- Soft foot for a drone's landing skid, for grass and hard ground.
- The skid is a carbon tube 10 mm outside. The sleeve must stay in place without glue and be replaceable by hand.
- Datum: middle of the skid. A leg joint ends 18 mm from it and a rubber end cap starts at 124.5 mm; the sleeve sits between them.
- The joint's underside is 7 mm below the tube's axis and must not touch hard ground.
- In the worst landing one sleeve takes 44 N.
- Damp grass and grit.
- 2,000 a year.

The sleeve has to be soft, cheap and easy to replace. Extruded foam tube gives the section directly; it is sawn to length and grooved on a lathe, so no mould is needed.

The bore is 9 mm on a 10 mm skid. That 1 mm of stretch holds the sleeve without glue, and it still pulls off by hand.

At 20 mm outside, its surface lies 10 mm below the tube's axis, 3 mm lower than the leg joint. The foam therefore meets the ground first. Whether 44 N on one sleeve uses up those 3 mm depends on the foam's grade and is to be tested.

The length of 102 mm nearly fills the 106.5 mm between joint and cap and spreads the load. Five grooves, 3.15 mm wide and 1.75 mm deep, divide the outside into six rings. The outer edges are rounded 1.2 mm so that they don't catch and tear.

CAD program (build123d, mm):

```python
"""Foam sleeve. z runs outward along the skid's axis; z = 0 is the end by the leg joint, 22 mm from the middle of the skid."""

from build123d import *

THIN_TUBE_D = 10
FOAM_D = 20
FOAM_L = 102
FOAM_RINGS = 6
FOAM_GROOVE_W = 3.15
FOAM_GROOVE_D = 16.5
FOAM_EDGE = 1.2
FOAM_STRETCH = 1
FOAM_GROOVES = [FOAM_L * n / FOAM_RINGS for n in range(1, FOAM_RINGS)]

with BuildPart() as sleeve:
    with BuildSketch(Plane.XZ) as wall:
        with Locations(((THIN_TUBE_D - FOAM_STRETCH) / 2, 0)):
            Rectangle((FOAM_D - THIN_TUBE_D + FOAM_STRETCH) / 2, FOAM_L, align=Align.MIN)
        with Locations(*[(FOAM_GROOVE_D / 2, at) for at in FOAM_GROOVES]):
            Rectangle(FOAM_D, FOAM_GROOVE_W, align=(Align.MIN, Align.CENTER), mode=Mode.SUBTRACT)
        fillet(wall.vertices().group_by(Axis.X)[-1], FOAM_EDGE)
    revolve(axis=Axis.Z)

result = sleeve.part
```
